- Carries the rotor of a small gimbal motor in two bearings and lets a cable through its middle.
- Datum: front face of the front bearing; plus is towards the rotor.
- Bearings, 4 mm bore: from -4 to 0, and from -10.3 to -6.3. The inner rings must be able to slide, as a spring preloads them with about 6 N.
- Spring: 0.6 mm long when fitted, behind the rear bearing, held by a standard 0.4 mm clip for 4 mm shafts.
- Rotor: aluminium, bore 3.97 mm from 0 to 2.7, then a 6 mm recess up to 3.9. It must never come off, and nothing may stand out of the recess.
- Ring magnet, 6 x 4 x 1, at the tail, flush with the end at -14.4; sensors read it from behind.
- Cable 1.4 mm in a soft sleeve, 2.6 mm outside.
- Load: 4.8 N across the axis, 33 mm ahead of the front bearing's middle.
- 4,500 a year.

Sliding inner rings would wear a soft shaft, so this one is 420 stainless, hardened to 48 HRC after turning and then ground.

The diameter changes by hundredths with the job. Where the rings slide it is 3.99 mm. In the rotor it is 4.03 mm, a press fit of 0.03 mm in a 4.00 mm bore, over 2.5 mm after a lead-in of 0.2 mm. At the tail it is 3.96 mm, which leaves room for adhesive under the magnet.

A head, 5.6 mm across and 0.6 mm thick, sits in the rotor's recess and stays 0.6 mm below its face. Should the press fit slip, the head still holds the rotor on. At the other end a 3.8 mm groove takes the clip.

Because of its head the shaft goes in from the rotor's face, so the 3.99 mm journals must pass the rotor's bore. At the brief's 3.97 mm that bore is 0.02 mm too tight, which can leave aluminium where the rings should slide. Journals of 3.96 mm would pass it, but leave the rings 0.04 mm loose. So the rotor's designer is asked for a bore of 4.00 mm, and the shaft's seat is drawn to suit. The journals then pass with 0.01 mm to spare, and the lead-in keeps the seat's edge from shaving the bore. The two sizes go together: in a 3.97 mm bore this seat's press fit would be 0.06 mm, twice what is wanted. So no shaft is made until the 4.00 mm bore is agreed.

The bore is 2.5 mm, so the soft sleeve is squeezed a little and stays put. That leaves a 0.65 mm wall under the groove and 0.75 mm at the journals. Bending at the front bearing is 4.8 x 33 = 160 N mm on 5.3 mm³, about 30 MPa, which hardened steel hardly notices.

CAD program (build123d, mm):

```python
"""Hollow shaft. z = 0 lies 9.8 behind the brief's datum, the front bearing's front face, which is at TUBE_END; +z is towards the rotor."""

from build123d import *

TUBE_END = 9.8
BEARING = (4, 9, 4)  # 684
BEARING_Z = (-0.5, TUBE_END - BEARING[2])
SHAFT_BORE, SHAFT_HEAD, SHAFT_TAIL = 2.5, (5.6, 12.5, 13.1), -4.6
WAVE_T, CLIP_T, CLIP_GROOVE = 0.6, 0.4, (3.8, 0.5)
JOURNAL_D = BEARING[0] - 0.01  # the inner rings slide on it, so that the wave spring can preload them
SEAT_D, SEAT_LEAD = BEARING[0] + 0.03, 0.2  # pressed into the rotor's 4.00 bore, which the journals pass first
BOND = 0.04  # play in a bonded seat


def outline(plane, corners, radius=0, grow=0):
    """A polygon on a plane; a corner's third number is its own radius."""
    with BuildSketch(plane) as sketch:
        Polygon(*[p[:2] for p in corners], align=None)
        for p in corners:
            if r := (p[2] if len(p) > 2 else radius):
                fillet(sketch.vertices().sort_by_distance((p[0], p[1], 0))[0], r)
        if grow:
            offset(amount=grow)
    return sketch.sketch


def turn(corners, mode=Mode.ADD):
    """Revolves a half section (radius, z) about Z."""
    revolve(outline(Plane.XZ, corners), Axis.Z, mode=mode)


CLIP_Z = BEARING_Z[0] - WAVE_T - CLIP_T

r, (head, under, top), (groove, wide) = BEARING[0] / 2, SHAFT_HEAD, CLIP_GROOVE
with BuildPart() as shaft:
    turn([(SHAFT_BORE / 2, SHAFT_TAIL), (r - 0.3, SHAFT_TAIL), (r - BOND / 2, SHAFT_TAIL + 0.3), (r - BOND / 2, CLIP_Z), (groove / 2, CLIP_Z), (groove / 2, CLIP_Z + wide),  # DIN 471 groove
          (JOURNAL_D / 2, CLIP_Z + wide), (JOURNAL_D / 2, TUBE_END), (SEAT_D / 2, TUBE_END + SEAT_LEAD), (SEAT_D / 2, under), (head / 2, under), (head / 2, top), (SHAFT_BORE / 2, top)])

result = shaft.part
```
